Behind each hip of a humanoid robot a flat metal limb, with its screw heads, faces visitors and needs a cover. Measured along the hip's sideways-swing axis, the limb lies between 133 and 147 mm; it is 72 mm wide up to 21 mm above that axis and 58 mm wide beyond, and has M3 threads in both flanks at 140 mm along the axis, 12 and 60 mm above it. A motor housing passes close to the narrow part, from 40 mm above the axis upward, as the hip turns, so the cover may stand out no more than 4 mm on each flank there; two covers a year are needed, for dry indoor use.

The limb's own flanks can hold this cover, so I make it a shallow sleeve that slips on from behind. Inside it is 72 mm wide below and 58 above, the limb's own widths, and the change runs from 22 to 38 mm above the axis, just past the limb's step. With a 2.5 mm wall it adds only 2.5 mm on each flank above that, within the 4 mm that the passing motor allows, screw heads aside.

Four M3 screws go through 3.4 mm holes into the flanks, so the rounded back stays plain. A button head is 1.65 mm high, and on the plain 2.5 mm wall the upper two would stand out 4.15 mm, 0.15 mm past the motor's limit. So each upper hole has a flat recess 6.5 mm wide and 0.5 mm deep on the outside, which brings the heads down to 3.65 mm and leaves 2 mm of wall under them. That back stands up to 173 mm along the axis, which leaves about 23 mm behind the limb for a full shape over the screw heads. The front edge ends 0.5 mm short of the limb's face, clear of whatever turns there. Both ends are open.

It is printed in resin, sanded and painted; a pair doesn't pay for a mould.

CAD program (CadQuery, mm):

```python
"""Seat cover. The origin is the hip's centre; the sideways-swing (roll) axis runs back along -y, and z is the height above it."""

import math
import cadquery as cq

CLEARANCE = {2: 2.4, 2.5: 2.9, 3: 3.4, 4: 4.5, 5: 5.5, 6: 6.6}


def outline(corners, z):
    """A closed wire at height z through corners (x, y) or (x, y, radius), from a sharp first corner."""
    points = [cq.Vector(c[0], c[1]) for c in corners]
    wire = cq.Workplane("XY", origin=(0, 0, z)).moveTo(points[0].x, points[0].y)
    for k in range(1, len(corners)):
        here = points[k]
        radius = corners[k][2] if len(corners[k]) > 2 else 0
        if not radius:
            wire = wire.lineTo(here.x, here.y)
            continue
        back, on = (points[k - 1] - here).normalized(), (points[(k + 1) % len(points)] - here).normalized()
        half = back.getAngle(on) / 2
        start = here + back * (radius / math.tan(half))
        middle = here + (back + on).normalized() * (radius * (1 / math.sin(half) - 1))
        end = here + on * (radius / math.tan(half))
        wire = wire.lineTo(start.x, start.y).threePointArc((middle.x, middle.y), (end.x, end.y))
    return wire.close().val()


def both_halves(half):
    """The corners of an outline that is symmetric about x = 0, from those of its +x half."""
    return [*half, *((-c[0], *c[1:]) for c in reversed(half) if c[0])]


WALL = 2.5
FACE_CROWN = 0.08
FACE_RADIUS = 150


def armour_body(rows, sweep, grow, past=0, ruled=False, soft=9):
    """The solid through flat rows (z, half width, open edge, half width of the face, face), grown outward; past lengthens it at both ends and at the open edge."""
    sections = []
    for k, (z, half, edge, face, depth) in enumerate(rows):
        side, flat, front = half + grow, face + 0.4 * grow, -depth - grow
        crease = front + FACE_CROWN * flat
        corners = [(side, past - edge), (side, crease + sweep * (side - flat), soft), (flat, crease, soft), (0, front, FACE_RADIUS)]
        beyond = 0 if 0 < k < len(rows) - 1 else math.copysign(past / 4, z - rows[1 if k == 0 else -2][0])
        sections.append(outline(both_halves(corners), z + beyond))
    return cq.Workplane(obj=cq.Solid.makeLoft(sections, ruled))


SEAT_SWEEP = 0.45
SEAT = [(-36, 38.5, 133.5, 18, 162), (-18, 38.5, 133.5, 18, 168), (2, 38.5, 133.5, 18, 172), (22, 38.5, 133.5, 18, 173), (38, 31.5, 133.5, 15, 172), (58, 31.5, 133.5, 15, 169), (74, 31.5, 133.5, 15, 164)]
YOKE_THICK = 14
YOKE_HALF = 36
YOKE_WAIST = 29
YOKE_BACK = 133
SEAT_SCREWS = [(YOKE_HALF, 12), (YOKE_WAIST, 60)]  # (x, z) on the +x side


def rods(d, start, end, x, z):
    """A rod along x at a screw, from start to end outward of the yoke's side, and its mirror image."""
    return (
        cq.Workplane("YZ", origin=(x + start, -(YOKE_BACK + YOKE_THICK / 2), z))
        .circle(d / 2)
        .extrude(end - start)
        .mirror("YZ", union=True)
    )


shell = armour_body(SEAT, SEAT_SWEEP, 0, ruled=True, soft=12)
shell = shell.cut(armour_body(SEAT, SEAT_SWEEP, -WALL, 2, ruled=True, soft=9))
for x, z in SEAT_SCREWS:
    shell = shell.cut(rods(CLEARANCE[3], -1, WALL + 1, x, z))
shell = shell.cut(rods(6.5, WALL - 0.5, WALL + 1, *SEAT_SCREWS[1]))  # sinks the upper two heads, so that the motor housing passes

result = shell
```
